The hydraulic power pack of a driverless pallet truck stands upright over the deck and is held by the side of its valve block alone. This bracket connects the two. The pack weighs 8.1 kg, and its axis is 48 mm in front of the block's mounting face, which has two M8 threads 56 mm apart on a level line. Its tank, 90 mm across, hangs 142 mm below that line and must stay clear of the deck, a 15.9 mm steel plate that may be tapped. The truck jolts over floor joints. Annual quantity: 200.

The tank sets the height: with the screw line 149 mm above the deck, it hangs 7 mm clear. It also passes only 3 mm in front of the mounting face, so the foot has to point the other way, behind the pack.

That makes a plain L, laser-cut and bent once. The pack overhangs the foot, which rests on the deck up to the bend, 62 mm from the pack's axis and 30 mm from the foot screws. At rest these pull 79 × 62 / 30 = 163 N together. Even three times that in a jolt is small for two M8 screws.

I make it of 6.35 mm S235, 90 mm wide, mainly so that the tall leg doesn't sway with the motor. Both pairs of holes are 9 mm and 56 mm apart, and all four screws are reached from behind the pack.

CAD program (build123d, mm):

```python
"""Pump bracket, at its height in the truck: z = 0 is the floor and z = 345.88 the deck's top. The block's mounting face is x = 220, with the pack on its +x side and its axis on y = 0."""

import math
from build123d import *

SKIN = 1.9
LIGHT = 3.04
MEDIUM = 4.76
PLATE = 6.35
DECK = 15.88
BEND_R = {SKIN: 2, LIGHT: 3.2, MEDIUM: 5.5, PLATE: 8}
CLEAR = {3: 3.4, 4: 4.5, 5: 5.5, 6: 6.6, 8: 9, 10: 11}  # screw holes
SIDES = (-1, 1)  # near, far
DECK_Z = 330
DECK_TOP = DECK_Z + DECK
PUMP_X = 268
PUMP_Z = 495
PUMP_BLOCK = 96
PUMP_SCREWS = 56
PUMP_FOOT_X = 176
PUMP_FACE = PUMP_X - PUMP_BLOCK / 2


def outline(*corners):
    """A flat face through corners (x, y), or (x, y, radius) where the corner is round."""
    spots, ends = [Vector(*c[:2]) for c in corners], []
    for k, corner in enumerate(corners):
        here, r = spots[k], corner[2] if len(corner) > 2 else 0
        back, on = (spots[k - 1] - here).normalized(), (spots[(k + 1) % len(spots)] - here).normalized()
        half = math.radians(back.get_angle(on)) / 2
        run = r / math.tan(half)
        ends.append((here + back * run, here + (back + on).normalized() * (r / math.sin(half) - r) if r else None, here + on * run))
    return joined_up(ends)


def joined_up(arcs):
    edges = []
    for (start, middle, end), following in zip(arcs, arcs[1:] + arcs[:1]):
        if middle is not None:
            edges.append(Edge.make_three_point_arc(start, middle, end))
        if (following[0] - end).length > 1e-6:
            edges.append(Edge.make_line(end, following[0]))
    return Face(Wire(edges))


def folded(t, *path, r=None):
    """The section of a bent sheet: one face follows the path, and the metal lies to its left."""
    r, spots = r or BEND_R[t], [Vector(*p) for p in path]
    lefts = [Vector(0, 0, 1).cross(b - a).normalized() for a, b in zip(spots, spots[1:])]
    face, back = [], []
    for spot, before, after in zip(spots, lefts[:1] + lefts, lefts + lefts[-1:]):
        turn, far = before.cross(after).Z, spot + (before + after) * (t / (1 + before.dot(after)))
        radii = (0, 0) if abs(turn) < 1e-6 else (r + t, r) if turn > 0 else (r, r + t)
        face.append((spot.X, spot.Y, radii[0]))
        back.append((far.X, far.Y, radii[1]))
    return outline(*face, *back[::-1])


def holes(d, *spots, mode=Mode.SUBTRACT):
    """Circles in the open sketch."""
    with Locations(*spots):
        Circle(d / 2, mode=mode)


with BuildPart() as bracket:
    with BuildSketch(Plane.XZ):
        add(folded(PLATE, (PUMP_FOOT_X - 16, DECK_TOP), (PUMP_FACE, DECK_TOP), (PUMP_FACE, PUMP_Z + 22)))
    extrude(amount=45, both=True)
    with Locations(*[(PUMP_FOOT_X, s * PUMP_SCREWS / 2, DECK_TOP + PLATE) for s in SIDES]):
        Hole(CLEAR[8] / 2)
    with BuildSketch(Plane.YZ.offset(PUMP_FACE)):
        holes(CLEAR[8], *[(s * PUMP_SCREWS / 2, PUMP_Z) for s in SIDES], mode=Mode.ADD)
    extrude(amount=-PLATE, mode=Mode.SUBTRACT)

result = bracket.part
```
